Two M5 screws pass right through a foam-filled door and pull its handle tight. Something must stand between the door's two sheets at each screw, or the door is crushed.

- Sheets: outer 1 mm, inner 0.8 mm, both stainless, 38.2 mm apart face to face, with 5.5 mm screw holes.
- The screw's head, 9.5 mm wide, bears on the inner sheet; the handle's foot bears on the outer one.
- Clamping force: up to 3 kN per screw.
- Foam is injected round the part after the door is welded. It must not reach the screw's path, and it resists only about 0.2 MPa when set.
- Inside the door it can be 70 °C, outside 20 °C. Keep the heat leak to about 1 W each.
- 800 a year.

Under the screw's head the foam could carry only about 14 N, so the whole 3 kN has to go through this part. A plain tube does that and also keeps the foam away from the screw, provided that it stays over the holes. Nothing on the tube holds it there, and the rising foam would push it aside. So before the inner sheet goes on, a waxed M5 x 50 screw is put through the outer sheet and the tube. A nut on the inner sheet then pinches both sheets onto the tube's ends until the foam has set.

I choose 10 mm outside and 6 mm bore. The section is 50 mm², so 3 kN gives 60 MPa, well below what 304 yields at. The bore leaves 0.5 mm round the screw, so it finds its thread even if the tube sits slightly off.

304 is also the poor conductor wanted here: 15 x 50e-6 x 50 / 0.038 = 1 W. Aluminium would pass roughly ten times as much.

The length is 38.2 mm, equal to the gap. A shorter tube would let the sheets dish before it carried load, and a longer one would hold them apart. It is sawn square from tube and tumbled to remove burrs.

The model, in build123d:

```python
"""Handle sleeve."""

from build123d import *

SKIN = 0.8
GAUGE = 1
DOOR_FRONT = -68
DOOR_BACK = -28


def push(face, axis, span, mode=Mode.ADD):
    """Extrudes a section along an axis."""
    plane = {"X": Plane.YZ.offset(span[0]), "Y": Plane.XZ.offset(-span[0]), "Z": Plane.XY.offset(span[0])}[axis]
    extrude(plane * face, span[1] - span[0], dir=getattr(Axis, axis).direction, mode=mode)


def slab(axis, span, size, places=((0, 0),), r=0, mode=Mode.ADD):
    """Rounds of one diameter, or rectangles of one size, at each place."""
    with BuildSketch(mode=Mode.PRIVATE) as section:
        with Locations(*places):
            if not isinstance(size, tuple):
                Circle(size / 2)
            elif r:
                RectangleRounded(*size, r)
            else:
                Rectangle(*size)
    push(section.sketch, axis, span, mode)


def cut(axis, span, size, places=((0, 0),), r=0):
    slab(axis, span, size, places, r, Mode.SUBTRACT)


def ring(d, bore, h):
    with BuildPart() as piece:
        slab("Z", (0, h), d)
        if bore:
            cut("Z", (0, h), bore)
    return piece.part


CORE_Y = (DOOR_FRONT + GAUGE, DOOR_BACK - SKIN)
SLEEVE = (10, 6, CORE_Y[1] - CORE_Y[0])  # outside, bore and length of the tubes that the handle's screws clamp through the door

result = ring(*SLEEVE)
```
